A shop robot that weighs 80 kg with its goods drives on two wheels, and each needs a tyre 140 mm in diameter; that makes 4,000 tyres a year. The tyre sits on an aluminium hub, 116 mm across at its inner end and narrowing by 1 degree a side over its 46.5 mm length, with a 4 mm radius at the outer end. A cover 118.6 mm across closes the inner end. The tyre bears up to 131 N, must pass 40 N of braking at a load of 72 N on smooth indoor floors, and sees a peak motor torque of 12 N m.

Braking over load is 40 / 72, so the tread needs a friction of at least 0.56. Natural rubber should give that on a clean, dry shop floor. A solid ring is enough for 131 N and can't go flat.

It is 42.5 mm wide and ends 4 mm short of the hub's outer end, so none of it hangs over the hub's rounded edge. The bore follows the hub's taper, which leaves 12 to 12.7 mm of rubber.

The tyre is bonded on. The peak of 12 N m is 207 N at the hub's surface, and spread over 15,000 mm² it shears the bond by only 0.014 MPa. Both shoulders have a 7 mm radius. Compression moulding suits the plain shape, and the mould parts where the tread meets the outer shoulder, so the flash stays off the flat running surface.

The part in OpenSCAD (millimetres):

```openscad
// Tyre.

$fn = 240;

DRAFT = 1;
TYRE_D = 140;
HUB_D = 116;
HUB_Z0 = 12.5;
HUB_Z1 = 59;
TYRE_R = 7;  // rounding of the outer edges

function hub_d(z) = HUB_D - 2 * (z - HUB_Z0) * tan(DRAFT);

// A quarter circle about (x, z), counterclockwise from the angle start.
function quarter(x, z, r, start, steps = 24) =
    [for (i = [0 : steps])
        let (a = start + 90 * i / steps)
        [x + r * cos(a), z + r * sin(a)]];

z0 = HUB_Z0;
z1 = HUB_Z1 - 4;

rotate_extrude()
    polygon(concat(
        [[hub_d(z0) / 2, z0]],
        quarter(TYRE_D / 2 - TYRE_R, z0 + TYRE_R, TYRE_R, -90),
        quarter(TYRE_D / 2 - TYRE_R, z1 - TYRE_R, TYRE_R, 0),
        [[hub_d(z1) / 2, z1]]
    ));
```
